The snap mechanism of a 200 A fused switch turns the blades' shaft through this crank, which swings 60°. The shaft is a 20 mm square glass-epoxy bar with 3 mm corner radii; from its axis, the link's pin, with a 6 mm tenon, stands at 32 mm on a line 45° from the bar's flats, and a steel bearing hub with a 36 mm collar, 3.5 mm thick, joins the crank coaxially on the side away from the link. Link and frame leave 8.05 mm along the shaft for crank and collar together. Stopping the blades puts an estimated 60 N m on the shaft while the link stands at 31° to the line from axis to pin; the switch works indoors in dry air, and 1,500 cranks are needed a year.

The stop shock sets the section. With the link at 31°, its lever about the shaft is 32 x sin 31° = 16.5 mm, so it carries 60,000 / 16.5 = 3.6 kN.

I laser-cut the crank from 4 mm S355 plate. With the 3.5 mm collar that leaves 0.55 mm free between link and frame. The arm is 20 mm wide. Where it leaves the round boss, 14 mm from the pin, bending gives 1,875 x 14 / (4 x 20² / 6) = 98 MPa and the push along the arm 39 MPa. The link lies beside the plate and also bends it sideways: to be tested.

The boss is 41 mm across, so a 2.5 mm ledge runs round the hub's collar for the weld. The square hole is 20.3 mm, an easy fit on the bar, and one of its corners points along the arm. The pin's hole is 6.2 mm. The plate is zinc-plated after welding.

The model, in build123d:

```python
"""Crank."""

from math import atan2, degrees, dist
from build123d import *

def heading(a, b):
    return degrees(atan2(b[1] - a[1], b[0] - a[0]))


PLATE = 4
PLAY = 0.3
TENON_HOLE = 6.2
BLADE_SWING = 60
BAR = 20
BAR_R = 3
CRANK_R = 32
CRANK_ANGLE = 105
HUB_COLLAR = 36
CUT = Mode.SUBTRACT


def discs(diameter, *centres, mode=Mode.ADD):
    with Locations(*centres or [(0, 0)]):
        Circle(diameter / 2, mode=mode)


def holes(diameter, *centres):
    discs(diameter, *centres, mode=CUT)


def arm(a, b, width, mode=Mode.ADD):
    with Locations(((a[0] + b[0]) / 2, (a[1] + b[1]) / 2)):
        SlotCenterToCenter(dist(a, b), width, rotation=heading(a, b), mode=mode)


def bar_hole(angle=0):
    RectangleRounded(BAR + PLAY, BAR + PLAY, BAR_R, rotation=angle, mode=CUT)


with BuildPart() as crank:
    with BuildSketch():
        discs(HUB_COLLAR + 5)
        arm((0, 0), (CRANK_R, 0), 20)
        holes(TENON_HOLE, (CRANK_R, 0))
        bar_hole(BLADE_SWING - CRANK_ANGLE)
    extrude(amount=PLATE)

result = crank.part
```
